The plastic spray tank of a drone has a flat-bottomed sump that hangs low, close to stubble and thrown stones. This part shields its floor round three welded-on fittings.

Datum: the drain's axis on the floor's underside; x aft, y sideways; mm.
- Flat floor: x −61 to 63, y ±97, its edges rounded by 10. Its corners are cut off, in front from (−61, ±50) to (−17, ±97), behind from (34, ±97) to (63, ±84).
- Drain neck: 48 across, at the origin. Its screw cap, 57 across, comes up to 6.7 below the floor and must turn freely.
- Two ports at x ±41: flanges 22 across and 4 high. The fittings that screw into them have 26 mm collars, which close against the flanges.
- The tank's floor must not be drilled.
- Pesticide, fertiliser, sun.
- 500 a year.

Nothing may be screwed into the floor, so the fittings themselves hold the plate. Their 26 mm collars overlap its 22.6 mm holes by 1.7 mm all round.

That fixes the thickness. At 4 mm the plate is level with the port flanges, so each collar seats on its flange and traps the plate without crushing it. It also leaves 2.7 mm above the drain cap's rim, so the cap turns freely.

The drain's hole is 50 mm, 1 mm clear of the neck. Between it and each port 4.7 mm of material remains.

The outline stays inside the floor's and covers most of it: 113 mm long and 156 mm wide, with the corners cut off like the sump's and rounded 8 mm.

Polypropylene withstands the chemicals and gives under a knock instead of cracking. Sun makes the plain grade brittle, so the sheet must be UV-stabilised. The part is flat, so it is laser-cut from sheet and needs no tool at 500 a year.

CAD program (build123d, mm):

```python
"""Sump plate. The origin is on its underside, 14 mm ahead of the drain's axis; the upper face, at z = 4, lies against the tank's floor."""

from build123d import *

DRAIN_X = 14
DRAIN_D = 48
OUTLET_X = 55
LEVEL_X = -27
PORT_FLANGE = 22
SUMP_PLATE_PLAN, SUMP_PLATE_T = [(-43, 0), (-43, 36), (-2, 78), (44, 78), (70, 50), (70, 0)], 4


def mirrored(half, radius=0):
    """The outline that a right half, from the centre line round to it again, makes with its mirror image."""
    half = [point for point in half if point[1]]
    with BuildSketch() as sketch:
        Polygon(*[(x, -y) for x, y in half], *half[::-1], align=None)
        if radius:
            fillet(sketch.vertices(), radius)
    return sketch.sketch


with BuildPart() as plate:
    with BuildSketch():
        add(mirrored(SUMP_PLATE_PLAN, 8))
        with Locations((DRAIN_X, 0)):
            Circle(DRAIN_D / 2 + 1, mode=Mode.SUBTRACT)
        with Locations((OUTLET_X, 0), (LEVEL_X, 0)):
            Circle(PORT_FLANGE / 2 + 0.3, mode=Mode.SUBTRACT)
    extrude(amount=SUMP_PLATE_T)

result = plate.part
```
